In a vacuum valve this link pushes the gate carriage from the elbow of a toggle. It turns on 4.97 mm pins 46 mm apart, in a 4.4 mm slot between two upper links. With the valve locked, it stands 4 degrees past straight with the upper links. A stop pin, also 4.97 mm, crosses the slot 10 mm from the elbow, back along the upper links. The link must pass clear of that pin in normal use, yet land on it at 7 degrees, so that the toggle can't run through while the air piston is off. In opening it folds 127 degrees the other way. The air piston pushes the toggle with up to 1080 N. When something blocks the gate, this puts a thrust of about 590 N on the link with the valve open, and about 4250 N at 5 degrees short of straight, and it climbs further toward straight. 400 a year, for high vacuum.

This is a strut with a built-in stop. The bar is stainless 304, 4 mm thick, which leaves 0.4 mm of play in the slot, and 10 mm wide. At a 5 mm hole, 590 N over 20 mm² is only 30 MPa, but 4250 N is 213 MPa, just over the 205 MPa yield of 304. So a hard body that stops the gate in the last 5 degrees before straight can press the holes oval. After such a jam, check both holes and replace the link if either is out of round.

The stop is a dog on one edge, reaching 11.5 mm back past the elbow. Its face lies 3.7 mm off the link's centre line: half a pin, 2.49 mm, plus 10 × sin 7° = 1.22 mm. So it lands at 7 degrees, and at the working 4 degrees it stays 0.5 mm clear. The other edge has no dog, and the link folds past the pin with about 0.5 mm to spare when fully open.

Bar and dog are one laser-cut outline, so the dog costs no extra piece. The two pin holes are drilled and reamed to 5 mm.

The part in CadQuery (millimetres):

```python
"""Lower link. Its dog stays clear of the stop pin in use, and keeps the links locked while the piston is off."""

from math import radians, sin
import cadquery as cq

HOLE_D = 5
PIN_PLAY = 0.03
PIN_D = HOLE_D - PIN_PLAY
LINK_W = 10
LINK_T = 4
LOWER_L = 46
DOG_AT = 10
DOG_ANGLE = 7


def link(holes, width, thickness, bore=HOLE_D):
    return (
        cq.Workplane("XY")
        .center(holes[-1] / 2, 0)
        .slot2D(holes[-1] + width, width)
        .extrude(thickness / 2, both=True)
        .faces(">Z")
        .workplane(origin=(0, 0, 0))
        .pushPoints([(x, 0) for x in holes])
        .hole(bore)
    )


face, back, tip = PIN_D / 2 + DOG_AT * sin(radians(DOG_ANGLE)), LINK_W / 2 + 3, -DOG_AT - 1.5
dog = (
    cq.Workplane("XY")
    .polyline([(tip, face), (0, face), (DOG_AT, LINK_W / 2), (0, back), (-DOG_AT / 2, back), (tip, back - 1.5)])
    .close()
    .extrude(LINK_T / 2, both=True)
)

result = link((0, LOWER_L), LINK_W, LINK_T).union(dog)
```
